One hose from a spray tank has to feed two pumps that stand side by side. Please design the branch piece between them.

Datum is midway between the pumps' inlets, in the plane of their mouths. The inlets are parallel push-in ports, 29 mm to each side, for stems 10 mm across, and are 11 mm deep. Each has a seal ring that grips the stem all round. The hose is 12 mm outside and 8 mm inside. It comes from the side away from the pumps, 37 mm from the datum toward the aircraft's middle. Each pump draws 1.5 L/min. The line is under suction, so a leak lets in air and upsets the dose. The liquid is herbicide or fungicide, and the pumps shake. A product has one of these on each side, so we need 40,000 a year; one shape should serve both.

Air leaks decide this part, and the risk is at the stems. A mould seam across a stem would give the seal ring a ridge to leak past. I therefore form both stems all round in one slide of the tool, which draws off along them. Two more slides serve the run and the barb.

PP-GF30 bears the chemicals and keeps the stems round. They are 10 mm across where they seal and reach 11 mm into the ports, so the pumps themselves hold the piece.

The run lies 9 mm below the port mouths. Its bore tapers from 10 to 8.4 mm so that the core can draw, and the open end is shut by a tapered plug. Walls are about 2 mm, and thinner in the barb.

The barb's bore narrows to about 5.5 mm. At 3 L/min the liquid moves at 2.1 m/s there. The piece is symmetrical about the plane of its axes, so turned over it fits the other side.

The model, in CadQuery:

```python
"""Suction manifold. It feeds two pumps from one hose. Its stems are pushed into their inlets, and a plug shuts the cored end.
The origin is on the run's axis, 9 mm short of the datum in the plane of the port mouths; y points into the ports."""

import cadquery as cq

PUMP_X = (-88, -30, 30, 88)
PORT_D = 10
PORT_DEPTH = 11
MANIFOLD_D, MANIFOLD_ENDS, MANIFOLD_NECK, MANIFOLD_BARB, MANIFOLD_BORE = 14, (-44, 44), 9, (-37, -25), 10


def turned(profile, axis="Y"):
    """A profile of (diameter, place along the axis), revolved."""
    if axis == "X":
        points, end = [(s, d / 2) for d, s in profile], (1, 0, 0)
    else:
        points, end = [(d / 2, s) for d, s in profile], (0, 1, 0)
    return cq.Workplane("XY").polyline(points).close().revolve(360, (0, 0, 0), end)


def manifold_stems():
    half = (PUMP_X[3] - PUMP_X[2]) / 2
    return [(x, MANIFOLD_NECK, 0) for x in (-half, half)]


def manifold_cores():
    """The bores of the run, the barb and the two stems."""
    (closed, mouth), (x, tip), low = MANIFOLD_ENDS, MANIFOLD_BARB, -MANIFOLD_NECK
    stem_core = turned([(0, low), (5.6, low), (6.1, PORT_DEPTH + 1), (0, PORT_DEPTH + 1)])
    return [turned([(0, closed + 2), (MANIFOLD_BORE - 1.6, closed + 2), (MANIFOLD_BORE, mouth + 1), (0, mouth + 1)], "X"),
            turned([(0, 0), (5.4, 0), (6, tip - 1), (0, tip - 1)]).translate((x, 0, 0)),
            *[stem_core.translate(stem) for stem in manifold_stems()]]


(closed, mouth), (x, tip), low = MANIFOLD_ENDS, MANIFOLD_BARB, -MANIFOLD_NECK
manifold = (
    turned([(0, closed), (MANIFOLD_D - 1.4, closed), (MANIFOLD_D, mouth), (0, mouth)], "X")
    .faces("<X").edges("%CIRCLE").fillet(2)
)
stem_body = turned([(0, low), (PORT_D + 0.4, low), (PORT_D, PORT_DEPTH - 1), (PORT_D - 1, PORT_DEPTH), (0, PORT_DEPTH)])
for stem in manifold_stems():
    manifold = manifold.union(stem_body.translate(stem))
barb = turned([(0, 0), (8.6, 0), (8.6, tip + 7), (9.8, tip + 7), (8, tip), (0, tip)])  # for hose 12 x 8
manifold = manifold.union(barb.translate((x, 0, 0)))
for core in manifold_cores():
    manifold = manifold.cut(core)

result = manifold
```
